This body of a pipette's removable module carries tip and piston. Sizes are in mm, heights from its lower end.

- Tip: wants 4.75 at the end, widening 0.07 per mm for 10, and covers 7. Goes on with 20 N; ejection pulls 90 N.
- Piston: 5 across, head 7.2, its end moving from 77.7 to 96. A 4.8 × 1.2 O-ring at 98 seals it, under a support ring and 6.8 spring.
- Cover ring: 7.8 across, two catches 2.4 wide at 149 to 151.
- Chassis socket: bore 10.54 at 118, tapering 0.5° a side to 148; any angle.
- Latch: four barbs on a 9.6 circle at 105, faces 78° to the axis, preload 0.3.
- Ejector sleeve: bore 5.8 at 9 to 6.9 at 68, stops upward at 85. Its 13.8 spring stands at 87; its 11.6 ring stops downward at 92.5.

Steam at 121 °C, 20 minutes; 20,000 a year.

PVDF stands the steam, and injection moulding gives the long hollow shape in one piece. The tip's taper and the seal's seat lie in unparted steel, since a parting line there could leak.

- Stem: about 0.2 mm clear of the sleeve. Just above the tip it is 5.24 mm outside and 2.74 mm inside, so ejection causes 90 / 15.7 = 5.7 MPa.
- Seal: it stays in a 7.1 mm seat, squeezed 0.15 mm against the moving piston. The cylinder below only has to clear the piston, by 0.12 mm or more, so it can have draft.
- Spigot and latch groove: both round, so the module goes in at any angle. The groove's holding face lies 0.06 mm below the barbs' own, so the spread fingers pull the shoulder against the socket.
- Flange and step: the flange stops the sleeve and seats its spring; the step above stops the ring.
- Two rectangular holes take the cover ring's catches. Slides form them and the groove.

CAD program (CadQuery, mm):

```python
"""Tip cone. Heights are measured from the end of the fitted tip, so the cone's own lower end is at z = 50. That end has the sizes the tip wants. Its long spigot and the groove for the latch are round, so it goes in at any angle."""

import math
import cadquery as cq

PLAY = 0.2
TIP_L = 57
TIP_SEAT = 7
CONE_D = 4.75
TIP_TAPER = 0.07
CONE_END = TIP_L - TIP_SEAT
RELEASE = 8.5
FLANGE_Z, FLANGE_T, FLANGE_R = 135, 2, 6.9  # spring seat and stop of the sleeve
RING_SEAT = 151
SEAL_Z = 148
SEAL_BORE = 7.1
COVER_Z = 199
CATCH_H = 2
CATCH_W = 2.4
CONE_TOP = 206.5
SHOULDER_R, SOCKET_Z, SOCKET_R, STEADY_Z, BULKHEAD_T = 5.7, 168, 5.27, 195, 3
LATCH_END = 153
BARB_Z = 155
BARB_R = 4.8
BARB_ANGLE = 78
BARB_PRELOAD = 0.3
PISTON_Z = 130.2
BLOW_OUT = 2.5
OVERRUN = 0.5

CONE_BORE = [(1.45, CONE_END), (1.2, 72), (1.7, PISTON_Z - BLOW_OUT - OVERRUN), (2.62, PISTON_Z - BLOW_OUT - OVERRUN), (2.8, SEAL_Z),
             (SEAL_BORE / 2, SEAL_Z), (SEAL_BORE / 2, SEAL_Z + 2.5), (4.04, CONE_TOP)]


def socket_r(z):
    return SOCKET_R - (z - SOCKET_Z) * math.tan(math.radians(0.5))


def on_ramp(r, spread=0):
    """A point of the barbs' holding face, with the latch's fingers spread by so much."""
    return r, BARB_Z + (r - BARB_R - spread) / math.tan(math.radians(BARB_ANGLE))


end, seat, step, band = CONE_D / 2, FLANGE_Z + FLANGE_T, RING_SEAT - RELEASE, STEADY_Z + BULKHEAD_T
spigot = [(socket_r(min(z, band)) - PLAY / 2, z) for z in (CONE_TOP - 1, band, SOCKET_Z)]
groove = [on_ramp(SHOULDER_R, BARB_PRELOAD), on_ramp(BARB_R, BARB_PRELOAD), (BARB_R, BARB_Z - 0.6), (SHOULDER_R, LATCH_END - 0.1)]
cone = (
    cq.Workplane("XZ")
    .polyline([*CONE_BORE, (4.55, CONE_TOP), *spigot, (SHOULDER_R, SOCKET_Z), *groove, (SHOULDER_R, step), (6.2, step), (6.2, seat),
               (FLANGE_R, seat), (FLANGE_R, FLANGE_Z), (4.3, FLANGE_Z), (4, 126), (3.27, 119), (end + 5 * TIP_TAPER, CONE_END + 10), (end, CONE_END)])
    .close()
    .revolve(360, (0, 0, 0), (0, 1, 0))
)
catches = cq.Workplane("XY", origin=(0, 0, COVER_Z)).box(CATCH_W + 2 * PLAY, 12, CATCH_H, centered=(True, True, False))
cone = cone.cut(catches)  # two rectangular holes

result = cone
```
